Each leg of a pallet truck ends in a bogie: two load rollers between two links that rock on a pin. Small stops inside the leg limit the rocking to 6 degrees each way. One stop serves one link at one end, so there are eight on a truck and 1600 a year.

From the pin's axis, x along the leg, y from the leg's centre, z up, in mm:

- The link lies from y = 39 to 49. With the bogie level, its upper edge falls along the line from (16, 21) to (72, 9), and is straight from x = 18 to 57.
- The leg's steel cheek has its inner face at y = 50 and its top edge at z = 27.
- Rollers are 80 in diameter and 74 wide, at x = ±50, z = -12.
- A fork's underside passes at z = 30.
- Worst load: one roller carries the bogie's whole 8.8 kN.

With 8.8 kN on one roller, the moment about the pin is 8.8 x 50 = 440 N m. A stop near the outer end of the link's straight edge, its middle 28.5 along from (16, 21), has a lever of about 40, so the pair of stops at that end takes 11 kN, or 5.5 each.

A sawn length of S355 flat bar is enough, with one edge bevelled for its weld: 10 x 6, 26 long, welded to the cheek. The link's edge slopes at 12.1 degrees when level, so I set the bar's face at 6.1. It then meets the edge flat at 6 degrees of swing. They share 9 x 26 mm, and the pressure is 24 MPa.

A plain bar can't be welded well enough. The link passes 1 from the cheek, so no fillet fits under the bar, and that is the side which the link's push opens: 5.5 kN at 5.5 from the cheek is 30 N m. Along the top there is no room either, as the cheek ends less than 3 above the bar. Fillets with a throat of 4 at both ends alone would reach about 630 MPa, where some 250 is allowed. So the bar's lower edge at the cheek has a bevel of 4 x 45 degrees, which is filled with weld and ground flush. With a throat of 3 and a lever of 4 to the bar's top, that seam alone sees about 100 MPa from the moment and 70 from the push itself, together 120. The bar's ends are square, so turned end for end it serves the opposite cheek too.

The bar reaches in to y = 40, which leaves 3 beside the roller. At 6 thick its top corner comes to z = 26.9, so the fork passes 3 above it. Beyond the bevel and the flush seam no machining is needed, since a fixture sets the angle.

The model, in OpenSCAD:

```openscad
// Bogie stop. Here z runs outward along the link's sloping edge from (16, 21), x across the leg and y square to the edge; the link meets the face at y = -3.

$fn = 96;

w = 10;
h = 6;
start = 15.5;
end = 41.5;
bevel = 4;  // along the cheek, which is at x = 5; weld fills it flush

module bar() {
    translate([0, 0, start])
        linear_extrude(height = end - start)
            polygon([
                [-w / 2, -h / 2],
                [w / 2 - bevel, -h / 2],
                [w / 2, bevel - h / 2],
                [w / 2, h / 2],
                [-w / 2, h / 2]
            ]);
}

bar();
```
